Frames a touchscreen behind the opening of a robot's cover, and carries the small board for the touch keys below it. Datum: the centre of the glass, z outward.

- Display: 146 x 110 mm, 8 deep, 130 x 98 visible. A 1.5 mm foam gasket on the glass's edge is squeezed to 1.
- Cover: its inner face lies 8 mm above the glass, arched across the width to a 717 mm radius. From about y = 40 up it also bends back into the cover's top, to a 39 mm inner radius: at y = 56.5, in the middle of the width, it lies only 4.2 mm above the glass. Its opening is 138 x 104 mm.
- A plate holds the display from behind, at z = -8, by four 2.9 mm screws at x ±78.5, y ±42.
- Key board: front face at z = 1, held by 2.2 mm screws at x ±52, y -69.
- A finger presses with up to 50 N.
- Indoors, wiped with a damp cloth. 50 a year.

The frame has to fit a flat display on one side and an arched cover on the other. Printed PA12 does both in one piece: its front is shaped to the cover's inner face, less 0.1 mm for glue.

From behind, a pocket of 146.8 x 110.8 mm takes the display with 0.4 mm of play a side. Its floor lies 1 mm above the glass, which squeezes the gasket by a third and keeps a wet cloth's water out. From there the opening widens from 130 x 98 mm toward the cover's 138 x 104, so that a finger reaches the edge of the picture. At the sides the cover's arch lies lower and ends the bevel at a width of 134 mm, so a ledge of about 2 mm shows there inside the cover's opening.

Four 8 mm posts run back to z = -8, level with the display's back, so the rear plate seats on both. They have 2.3 mm pilot holes, 9 mm deep. Two thinner posts hold the key board; a 4 mm rib ties each to the frame.

The part in CadQuery (millimetres):

```python
"""Screen bezel. The bevelled frame of the screen; the display and the key board are screwed to its back."""

import math
import cadquery as cq

WALL = 3  # formed shells; their inside lies on the tool and is exact, so all that is bonded sits there
BOND = 0.1
COLLAR_SEAM_Y, COLLAR_TOP = 26, 94
COLLAR_DRAFT = 1.3
COLLAR_CROWN_R, FACE_CROWN_R, BROW_R = 1700, 720, 42
SCREEN_SLOPE, SCREEN_Y, SCREEN_Z = 43, -94, 46  # middle of the glass
SCREEN_W, SCREEN_H, SCREEN_DEPTH, SCREEN_BEVEL = 130, 98, 11, 3
LCD = (146, 110, 8)
SQUEEZE = 1 / 3
PILOT = {2.2: 1.7, 2.9: 2.3}  # for thread-forming screws
ON_END = (True, True, False)

SCREEN = cq.Location((0, SCREEN_Y, SCREEN_Z), (1, 0, 0), SCREEN_SLOPE)
ROOF = cq.Location((0, COLLAR_SEAM_Y, COLLAR_TOP), (1, 0, 0), COLLAR_DRAFT)


def crowned(radius, inset, at):
    """What lies under a face that is arched across x; its ridge is the y axis of at."""
    r, half = radius - inset, 200
    edge = math.sqrt(r * r - half * half) - radius
    slab = (
        cq.Workplane("XZ")
        .moveTo(-half, edge)
        .threePointArc((0, -inset), (half, edge))
        .lineTo(half, -400)
        .lineTo(-half, -400)
        .close()
        .extrude(400, both=True)
    )
    return cq.Workplane(obj=slab.val().moved(at))


def collar_inside(inset):
    """The room under the collar's face, brow and roof, seen from the screen."""
    roof = crowned(COLLAR_CROWN_R, inset, SCREEN.inverse * ROOF)
    face = crowned(FACE_CROWN_R, inset, cq.Location((0, 0, SCREEN_DEPTH)))
    brow = cq.selectors.NearestToPointSelector((0, SCREEN_H / 2, SCREEN_DEPTH))
    return roof.intersect(face).edges(brow).fillet(BROW_R - inset)


LCD_SCREWS = [(sx * (LCD[0] + 11) / 2, sy * 84 / 2) for sx in (1, -1) for sy in (1, -1)]
KEY_BOARD_Y, KEY_BOARD_Z = -73, 1
GASKET_T = 1.5
GASKET_SEAT = GASKET_T * (1 - SQUEEZE)

key_posts = [(x, KEY_BOARD_Y + 4) for x in (52, -52)]
lcd_back = cq.Workplane("XY", origin=(0, 0, -LCD[2])).pushPoints(LCD_SCREWS)
key_back = cq.Workplane("XY", origin=(0, 0, KEY_BOARD_Z)).pushPoints(key_posts)
key_ribs = (
    cq.Workplane("XY", origin=(0, 7, KEY_BOARD_Z + 1))
    .pushPoints(key_posts)
    .rect(4, 14)
    .extrude(11)
)
lcd_pocket = cq.Workplane("XY", origin=(0, 0, -LCD[2])).box(
    LCD[0] + 0.8, LCD[1] + 0.8, LCD[2] + GASKET_SEAT, centered=ON_END
)
window = (
    cq.Workplane("XY", origin=(0, 0, GASKET_SEAT))
    .rect(SCREEN_W, SCREEN_H)
    .workplane(offset=SCREEN_DEPTH - WALL - GASKET_SEAT)
    .rect(SCREEN_W + 2 * SCREEN_BEVEL * 1.3, SCREEN_H + 2 * SCREEN_BEVEL)
    .loft()
)

bezel = (
    cq.Workplane("XY", origin=(0, -0.5, -2))
    .box(LCD[0] + 5, LCD[1] + 4, 16, centered=ON_END)
    .union(lcd_back.circle(4).extrude(24))
    .union(key_back.circle(3.2).extrude(12))
    .union(key_ribs)
    .intersect(collar_inside(WALL + BOND))
    .cut(lcd_pocket)
    .cut(window)
    .cut(lcd_back.circle(PILOT[2.9] / 2).extrude(9))
    .cut(key_back.circle(PILOT[2.2] / 2).extrude(8))
)

result = bezel
```
